- Shaft for the wheel that takes up backlash in a dial indicator's gear train. Heights from the inner face of the rear jewel.
- Runs in two ruby jewels: holes 0.7 mm, 0.8 mm thick, inner faces 4.3 mm apart.
- Carries a brass wheel, bore 2 H7, 1 mm thick, rear face at height 1.5; it must run true.
- Directly in front of the wheel sits a split collet, bore 2 mm, 1.4 mm long, which holds a hairspring.
- Both are pushed on from the front and must not slip under the hairspring's 0.11 N·mm.
- Turns about one and a half times each way per measurement, with very low friction wanted.
- Trace of oil on the pivots; 20,000 a year.

Low friction asks for thin, hard pivots, so the arbor is turned from tool steel O1, hardened, and ground at its ends to 0.67 mm. Shoulders 4.14 mm apart leave 0.16 mm of end shake between the jewels. They are only 1.2 mm across, so they rub close to the axis.

A 2.8 mm collar from height 0.7 to 1.5 gives the wheel a face to sit against and keeps it square. From there a single 2.03 mm seat runs 2.4 mm forward, just the length of wheel and collet together. The 0.03 mm of interference holds the wheel and springs the collet open.

In front of the seat a 0.2 mm cone narrows to 1.9 mm and leads both bores on. The pivots end in small cones too, which help them find their jewels.

The part in FreeCAD (millimetres):

```python
"""Take-up arbor."""

import FreeCAD as App
import Part
from FreeCAD import Vector

PLAY = 0.03
PRESS = 0.03
SEAT = 2
WHEEL_T = 1
PLATE_Z = 14.8
BRIDGE_T = 1
PILLAR_L = 4.3
JEWEL_BORE = 0.7
BRIDGE_Z = PLATE_Z - PILLAR_L - BRIDGE_T
LARGE_Z = 12
COLLET_L = 1.4
PIVOT_D, PIVOT_L, ARBOR_D, COLLAR_D, END_SHAKE = JEWEL_BORE - PLAY, 0.75, 1.2, 2.8, 0.08
PIVOT_EDGE = 0.15
LEAD_L = 0.2
PIVOT_TIP_D = PIVOT_D - 2 * PIVOT_EDGE
SHOULDER = BRIDGE_Z + BRIDGE_T + END_SHAKE


def staff(shoulder, d, z0, z1, seat_top):
    """Corners (diameter, z from the lower shoulder) of an arbor: below its thickest step, that step, and above it."""
    top, seat = PLATE_Z - END_SHAKE, SEAT + PRESS
    below = [
        (PIVOT_TIP_D, shoulder - PIVOT_L),
        (PIVOT_D, shoulder - PIVOT_L + PIVOT_EDGE),
        (PIVOT_D, shoulder),
        (ARBOR_D, shoulder),
        (ARBOR_D, z0),
    ]
    neck = [(seat, z1), (seat, seat_top), (SEAT - 0.1, seat_top + LEAD_L), (ARBOR_D, seat_top + LEAD_L)]
    above = [
        *neck,
        (ARBOR_D, top),
        (PIVOT_D, top),
        (PIVOT_D, top + PIVOT_L - PIVOT_EDGE),
        (PIVOT_TIP_D, top + PIVOT_L),
    ]
    return [(size, z - shoulder) for size, z in [*below, (d, z0), (d, z1), *above]]


TAKE_UP_ARBOR = staff(SHOULDER, COLLAR_D, 11.2, LARGE_Z, LARGE_Z + WHEEL_T + COLLET_L)

corners = TAKE_UP_ARBOR

points = [Vector(0, 0, corners[0][1]), *(Vector(d / 2, 0, z) for d, z in corners), Vector(0, 0, corners[-1][1])]
profile = Part.Face(Part.makePolygon([*points, points[0]]))
result = profile.revolve(Vector(0, 0, 0), Vector(0, 0, 1), 360)
Part.show(result)
```
